- Carries torque along the inside of a robot's forearm, from a motor at the tail to a pinion shaft at the nose.
- The motor's shaft ends at z = 0 and the pinion shaft at z = 584, on one line.
- A jaw coupling joins each end and needs 16 mm between the two shaft ends. Its hubs are 40 outside and 25 long, bored and keywayed to suit.
- Each hub's set screw bears 13 mm from the end of this part.
- Speed is up to 4,500 rpm in both directions; peak torque is 14 N m.
- There is no bearing between the couplings, and the space is dry.
- 300 are needed a year.

Speed matters more here than torque. At 14 N m a 22 mm bar sees only about 7 MPa, but it spins at 4,500 rpm with no support between its couplings.

Taken as a plain bar pinned at its ends, it would whirl near 8,800 rpm. The couplings' length brings that down to about 8,300, and the sideways give of their elastic spiders to an estimated 7,200, still well above running speed.

Two gaps of 16 leave a length of 584 − 32 = 552. At 22 mm the standard 6 × 6 key still applies. Each key seat is 20 long and 3.5 deep, centred 13 from its end, and both lie on the same side.

C45 bar is sold ground to h6, so the hubs slide straight onto it. The part is sawn to length, eased at its ends and milled twice, with no turning.

The model, in CadQuery:

```python
"""Drive shaft. Its z = 0 is its own end toward the motor, 16 beyond the end of the motor's shaft."""

import cadquery as cq

SMALL_STUB, SMALL_KEY = 32, 6
REDUCER_4_LENGTH, REDUCER_4_NOSE, REDUCER_4_THICK = 80, 24, 20
GEAR_GAP = 3  # from a reducer's back to its wheel
CARTRIDGE_LENGTH = 45
ELBOW_REAR = -200
ELBOW_NOSE = 550

OUTPUT_4 = ELBOW_NOSE + REDUCER_4_NOSE + REDUCER_4_THICK
PINION_WIDTH_4 = 18
KEY_LENGTH, KEY_DEPTH, KEY_INSET = 20, 3.5, 13  # DIN 6885 A 6 x 6; its middle from the shaft's end
HUB_LENGTH = 25
HUB_GAP = 16
CARTRIDGE_START = PINION_WIDTH_4 + GEAR_GAP  # along the pinion, from its free face
PINION_GROOVE = CARTRIDGE_START + CARTRIDGE_LENGTH
PINION_TAIL = PINION_GROOVE + 4
PINION_END = PINION_TAIL + HUB_LENGTH + 1

PINION_FACE = OUTPUT_4 - REDUCER_4_LENGTH - 2
SHAFT_START, SHAFT_END = ELBOW_REAR + SMALL_STUB + HUB_GAP, PINION_FACE - PINION_END - HUB_GAP
SHAFT_LENGTH, SHAFT_D = SHAFT_END - SHAFT_START, 22  # ground bar, h6; between its two couplings it whirls at about 7200 rpm, and runs at 4500
KEY_PLACES = (KEY_INSET, SHAFT_LENGTH - KEY_INSET)

r = SHAFT_D / 2
shaft = (
    cq.Workplane("XY")
    .transformed(rotate=(0, 0, 180))
    .circle(r)
    .extrude(SHAFT_LENGTH)
    .edges("%CIRCLE")
    .chamfer(0.3)
)
key_seats = (
    cq.Workplane("YZ", origin=(r - KEY_DEPTH, 0, 0))
    .pushPoints([(0, z) for z in KEY_PLACES])
    .slot2D(KEY_LENGTH, SMALL_KEY, 90)
    .extrude(KEY_DEPTH + 1)
)

result = shaft.cut(key_seats)
```
